- A cross slide on a grinding fixture needs one adjustable strip to take up its dovetail's play and to lock it.
- Datum: the fixed plate's front face and the spindle's axis. Depths run into the plate.
- Recess in the plate: 52.4 mm long, 8.5 mm deep, back wall 26.2 mm above the axis, corner radii 3.5 mm.
- Slide: hardened 76° flank, 20.5 mm above the axis at the front face and rising with depth. It moves 12.5 mm each way; its shoulder runs along the front face.
- Four M5 screws with 90° cone points come down through the back wall, 4.25 mm deep, at 12 and 20.5 mm each side of centre. The inner pair sets the play, the outer pair locks.
- Load: 100 N of grinding force along the locked slide.
- Way oil, coolant and some grit.
- 1,000 a year.

The strip must press evenly on a sloping flank and stay put while the slide moves. It is 52 mm long, and a dovetail cutter gives its running face the slide's 76°.

The four screws carry it as well as push it. Their points sit in 90° dimples, 3.6 mm across, which hold the strip endways and in depth. At 8 mm thick it hangs 0.25 mm clear of both the recess floor and the slide's shoulder, so it rubs only on the flank. About 2.8 mm of steel remains under each dimple.

With friction of 0.1 on both flanks, holding 100 N takes 100 / 0.2 = 500 N, or 250 N from each lock screw. Half of the 100 N passes through this strip into the screw points.

42CrMo4 bar comes quenched and tempered, so the thin strip needs no hardening after milling, which could bend it. Phosphating holds oil.

The part in CadQuery (millimetres):

```python
"""Gib."""

from math import radians, tan
import cadquery as cq

DOVE_DEPTH = 8.5
DOVE_W = 41
DOVE_ANGLE = 76
DOVE_RISE = 1 / tan(radians(DOVE_ANGLE))
GIB_L = 52
GIB_T = 8
GIB_TOP = 26
GIB_R = 3.5
GIB_SETS = (-12, 12)
GIB_LOCKS = (-20.5, 20.5)
GIB_SCREWS = sorted(GIB_SETS + GIB_LOCKS)
DIMPLE_D = 3.6
DIMPLE_DEPTH = 1.4
DIMPLE_HOLE = 1.5


def dovetail():
    """Section across the cross slide, (y, z) from its shoulders."""
    neck, foot = DOVE_W / 2, DOVE_W / 2 + DOVE_DEPTH * DOVE_RISE
    return [(-neck, 0), (neck, 0), (foot, DOVE_DEPTH), (-foot, DOVE_DEPTH)]


def drilled(d, depth, mouth=0):
    """A blind hole down -y with the drill's point and a chamfered mouth."""
    top = [(d / 2 + mouth, 0), (d / 2, -mouth)] if mouth else [(d / 2, 0)]
    points = [(0, 0), *top, (d / 2, -depth), (0, -depth - 0.18 * d)]
    return cq.Workplane("XY").polyline(points).close().revolve(360, (0, 0), (0, 1))


def dimple(d, depth):
    """Seat of a cone point, down -y."""
    return drilled(DIMPLE_HOLE, depth, (d - DIMPLE_HOLE) / 2)


seat = dimple(DIMPLE_D, DIMPLE_DEPTH)
slide = cq.Workplane("YZ").polyline(dovetail()).close().extrude(GIB_L, both=True)
gib = (
    cq.Workplane("XY", origin=(0, 0, (DOVE_DEPTH - GIB_T) / 2))
    .box(GIB_L, GIB_TOP, GIB_T, centered=(True, False, False))
    .edges("|Z and >Y")
    .fillet(GIB_R)
    .cut(slide)
)
for x in GIB_SCREWS:
    gib = gib.cut(seat.translate((x, GIB_TOP, DOVE_DEPTH / 2)))

result = gib
```
